In the elbow drive of an arm prosthesis, a 14-tooth pinion of module 0.5 turns this wheel, whose shaft lies 19 mm from the pinion's. The pinion's profile is shifted out by 0.3 of the module and its teeth are 4.4 mm wide. The shaft offers a seat of 5.45 mm diameter and 4 mm length, with one flat that leaves 4.76 mm across. When the joint is overloaded the wheel passes 3.2 N m; in normal use it turns at about 40 rpm. It runs in a gap of 5.1 mm between a fixed plate and a bridge, and its seat starts 0.7 mm from the plate. Yearly need is 600.

The centre distance settles the tooth count: 2 x 19 / 0.5 - 14 = 62. The profile is shifted in by 0.3 of the module to match the pinion's shift, which makes the wheel 31.7 mm over its tips.

At overload the teeth carry 3.2 N m / 15.5 mm = 206 N. On a 4 mm face at module 0.5, with a form factor of about 3, the root sees some 300 N/mm². The flat is worse off: its loaded half peaks near 700 N/mm² if the flat works alone. Both call for hard steel, so the wheel is hobbed from 16MnCr5 and case-hardened.

The face is 4 mm, the full length of the seat. It leaves 0.7 mm to the plate and 0.4 mm to the bridge. The bore is 5.5 mm with a flat at 4.8 mm, and retaining compound fills the play. The wheel is a plain disc without a hub, for which there is no room.

The part in build123d (millimetres):

```python
"""Counter wheel."""

import math
from build123d import *

GEAR_SHIFT, BACKLASH = 0.3, 0.06  # pinions are shifted out and wheels in
FIRST_M = 0.5
COUNTER_TEETH = 62
FIRST_FACE = 4
COUNTER_SEAT, COUNTER_FLAT = 5.5, 4.8
JOURNAL_D = 6
RUN = 0.04
LEAD_IN = 0.3


def polar(r, angle, centre=(0, 0)):
    return (centre[0] + r * math.cos(math.radians(angle)), centre[1] + r * math.sin(math.radians(angle)))


def stepped(steps, bore=0, start=0):
    """Half section (r, z) of a turned piece: steps of (diameter, length, edge break) upward from start, and a bore with lead-ins."""
    points, z = [], start
    for k, (d, length, *edge) in enumerate(steps):
        c = edge[0] if edge else LEAD_IN
        low, high = c and (k == 0 or steps[k - 1][0] < d - 2 * c), c and (k == len(steps) - 1 or steps[k + 1][0] < d - 2 * c)
        points += [(d / 2 - c, z), (d / 2, z + c)] if low else [(d / 2, z)]
        z += length
        points += [(d / 2, z - c), (d / 2 - c, z)] if high else [(d / 2, z)]
    c = 0.2 if bore else 0
    inside = [(bore / 2 + c, z), (bore / 2, z - c), (bore / 2, start + c), (bore / 2 + c, start)] if bore else [(0, z), (0, start)]
    return points + inside


def section(points):
    with BuildSketch(Plane.XZ) as half:
        Polygon(*points, align=None)
    return half.sketch


def tip_d(m, teeth):
    return round(m * (teeth + 2 + 2 * shift_of(teeth)), 2)


def shift_of(teeth):
    return GEAR_SHIFT if teeth < 17 else -GEAR_SHIFT


def tooth_gaps(m, teeth, z, turn=0):
    """The gaps of an involute gear, 20 degrees, with a tooth on +x before it is turned."""
    pitch, shift, pressure = m * teeth / 2, shift_of(teeth), math.radians(20)
    base, root, tip = pitch * math.cos(pressure), pitch + m * (shift - 1.25), pitch + m * (shift + 1) + 0.05
    involute = lambda a: math.tan(a) - a
    thick = m * (math.pi / 2 + 2 * shift * math.tan(pressure)) - BACKLASH / 2
    half_gap = lambda r: 180 / teeth - math.degrees(thick / (2 * pitch) + involute(pressure) - involute(math.acos(min(base / r, 1))))
    low = max(root, base)
    with BuildSketch() as gap:
        with BuildLine():
            for side in (-1, 1):
                flank = [polar(r, side * half_gap(r)) for r in (low, 0.6 * low + 0.4 * tip, tip)]
                ThreePointArc(*flank)
                if low > root:
                    Line(polar(root, side * half_gap(low)), flank[0])
            Line(polar(root, -half_gap(low)), polar(root, half_gap(low)))
            Polyline(polar(tip, -half_gap(tip)), (tip + 0.2, 0), polar(tip, half_gap(tip)))
        make_face()
    with BuildSketch(Plane.XY.offset(z)) as gaps:
        with PolarLocations(0, teeth, turn + 180 / teeth):
            add(gap.sketch)
    return gaps.sketch


def d_bore(d, flat, both=False):
    """A bore with a flat toward +x, or with two; flat is the size across."""
    with BuildSketch() as bore:
        Circle(d / 2)
        with Locations(*[((flat + d) / 2, 0), (-(flat + d) / 2, 0)] if both else [(flat, 0)]):
            Rectangle(d, d, mode=Mode.SUBTRACT)
    return bore.sketch


COUNTER_WHEEL = (FIRST_M, COUNTER_TEETH, FIRST_FACE, COUNTER_SEAT, COUNTER_FLAT, False, 0)


def gear_steps(m, teeth, face, hub):
    return [(tip_d(m, teeth), face, 0)] + [(JOURNAL_D - RUN, hub, 0.2)] * (hub > 0)


def spur_gear(m, teeth, face, bore, flat, both, hub):
    with BuildPart() as gear:
        revolve(section(stepped(gear_steps(m, teeth, face, hub))), Axis.Z)
        extrude(tooth_gaps(m, teeth, 0), face, mode=Mode.SUBTRACT)
        extrude(d_bore(bore, flat, both), face + hub, mode=Mode.SUBTRACT)
    return gear.part


result = spur_gear(*COUNTER_WHEEL)
```
